A vise screw is tightened over a flat machine table that lies only 29.5 mm below its axis. Its handle hinges in the screw's forked end: in line for fast twirling, square for leverage.

- Fork: 11 mm round, slot 4.2 mm wide and 13 mm deep. A 3 mm rivet crosses it on the axis, 5 mm from the end.
- Swing: freely, at least 90 degrees each way.
- With the vise shut, the rivet stands 11.8 mm from the end of the vise's body, which the handle must clear when square.
- A 100 N pull near the free end must give at least 5 N m. A whole hand pulls 200 N at about 50 mm and must not bend it.
- It is gripped by bare, oily hands.

Fingers pull a little way in from the end, so the rod reaches 64 mm from the rivet: 100 N at 55 mm gives 5.5 N m. It is 10 mm across, which leaves 6.8 mm to the vise's body when square.

The tang is 4 mm thick, 0.2 mm less than the slot, and ends in a 5 mm radius about the 3.2 mm eye, so it can turn inside the fork. It runs 9 mm before the full rod begins, which clears the fork's corners through the whole swing.

The pull bends the tang across its thin side, and most at the edge of the fork's slot, 5.1 mm from the axis. At 200 N that is 200 x 44.9 / 25.4 = about 350 MPa. Cold-drawn C45 yields near 500 MPa and needs no heat treatment; normalised bar would have no margin. The rod is turned, the tang milled and drilled, and the free end chamfered for the hand. Chrome plating keeps off rust.

CAD program (OpenSCAD, mm):

```openscad
// Handle. Origin on the hinge rivet, which lies along Y; the rod lies along -Z.

$fn = 96;

CHAMFER = 0.8;
RIVET_EYE = 3.2;
HANDLE_D = 10;
HANDLE_L = 64;
TANG_T = 4;
TANG_L = 9;
eps = 0.01;

module rod() {
    rotate_extrude()
        polygon([
            [0, -HANDLE_L],
            [HANDLE_D / 2 - CHAMFER, -HANDLE_L],
            [HANDLE_D / 2, -HANDLE_L + CHAMFER],
            [HANDLE_D / 2, HANDLE_D / 2 + eps],
            [0, HANDLE_D / 2 + eps]
        ]);
}

// everything outside the round end, and the rivet eye
module tang_cutout() {
    difference() {
        translate([-HANDLE_D, 0])
            square([2 * HANDLE_D, HANDLE_D]);
        circle(d = HANDLE_D);
    }
    circle(d = RIVET_EYE);
}

module handle() {
    difference() {
        rod();
        // flat tang with a round end
        for (side = [-1, 1])
            translate([0, side * (TANG_T + HANDLE_D) / 2, 0])
                cube([2 * HANDLE_D, HANDLE_D, 2 * TANG_L], center = true);
        rotate([90, 0, 0])
            linear_extrude(height = 2 * HANDLE_D, center = true)
                tang_cutout();
    }
}

handle();
```
